Two people lift a 45 kg robot, each by one of these. The deck has room for a single foot at the front end of each, and the hand belongs about 120 mm behind it, nearer the centre of mass.

- Foot: a round socket, 20.2 mm across, from 4 to 26 mm above the deck. An M4 screw crosses it fore and aft at 16 mm, and its line runs back 11° outward. Epoxy fills the gap.
- Grip: a foam sleeve of 20 mm bore, 30 mm outside and 136 mm long, on a straight stretch.
- Gloved hand: at least 55 mm free under the sleeve.
- Under the sleeve: the side plate's edge stands 8 mm above the deck, and the track's cleats 46.5 mm, from 14 mm outboard of the foot's centre.
- Room: 230 mm backward and 110 mm up.
- Load: 225 N, doubled for jerks.
- No water may collect in it.
- Number: 120 a year.

With one foot, the handle is a cantilever. Half the robot's weight, doubled, is 450 N at 122 mm: 55 N m at the socket's mouth. A tube of 20 x 2.5 mm has a section modulus of 537 mm³, so it sees 102 MPa, against about 240 for 6061-T6.

One bend does the whole job. The tube rises to 79 mm and runs back to 192 mm, which leaves 64 mm between the foam and the deck's plane. The bend's radius is 40 mm, twice the diameter. It is made in the softer T4 temper and the tube is aged afterwards, as hard 6061 tends to crack in so tight a bend. Behind the bend, 152 mm stay straight for the sleeve.

The foot's cross screw points 11° outward. In line with it, the handle would hold its foam over the track, and 64 less 46.5 leaves 17.5 mm above the cleats, where 55 are needed. A higher tube is no way out: the foam's top would stand at 132 mm, and 110 are allowed. But the socket is round, and only the tube's cross hole sets which way the handle runs. The hole is therefore turned 19° out of the plane of the bend, and the handle runs 8° inward from a foot that stays as it is. The foam then lies inside the tracks, 56 mm above the side plates' edge. The arm must be raised before lifting, as folded flat it would leave the left hand only 20 mm beside the foam. The turn also costs the hatch its straight way up: it is 262 mm wide, and the sleeves' rear ends are 187 mm apart. It must then be tilted, rear edge up, and drawn out backward under the foam. Left and right handles are mirror images, 60 of each a year, and differ only in this hole.

A 4.5 mm cross hole at 16 mm takes the M4 screw, which backs up the epoxy. A stock rubber plug in the 15 mm bore keeps water out.

The part in build123d (millimetres):

```python
"""Handle."""

from build123d import *

HANDLE_Z = 79
HANDLE_D = 20
HANDLE_WALL = 2.5
HANDLE_BEND = 40
HANDLE_L = 192
HANDLE_SEAT = 4
HANDLE_PIN_Z = 16
HANDLE_TURN = 19  # from the foot's screw, 11 degrees outward, to 8 inward
SIDE = 1  # the left handle; -1 makes the right one, its mirror image
SCREW = {2.5: (0.45, 2.9, 4.5, 2.5, 2), 3: (0.5, 3.4, 5.5, 3, 2.5), 4: (0.7, 4.5, 7, 4, 3), 5: (0.8, 5.5, 8.5, 5, 4), 6: (1, 6.6, 10, 6, 5), 8: (1.25, 9, 13, 8, 6)}
CUT = Mode.SUBTRACT


with BuildPart() as handle:
    with BuildLine(Plane.XZ) as path:
        FilletPolyline((0, HANDLE_SEAT), (0, HANDLE_Z), (-HANDLE_L, HANDLE_Z), radius=HANDLE_BEND)
    with BuildSketch(Plane.XY.offset(HANDLE_SEAT)):
        Circle(HANDLE_D / 2)
        Circle(HANDLE_D / 2 - HANDLE_WALL, mode=CUT)
    sweep(path=path.line)
    with Locations(Pos(0, 0, HANDLE_PIN_Z) * Rot(0, 0, -SIDE * HANDLE_TURN) * Rot(0, 90, 0)):  # along the foot's screw
        Cylinder(SCREW[4][1] / 2, 2 * HANDLE_D, mode=CUT)

result = handle.part
```
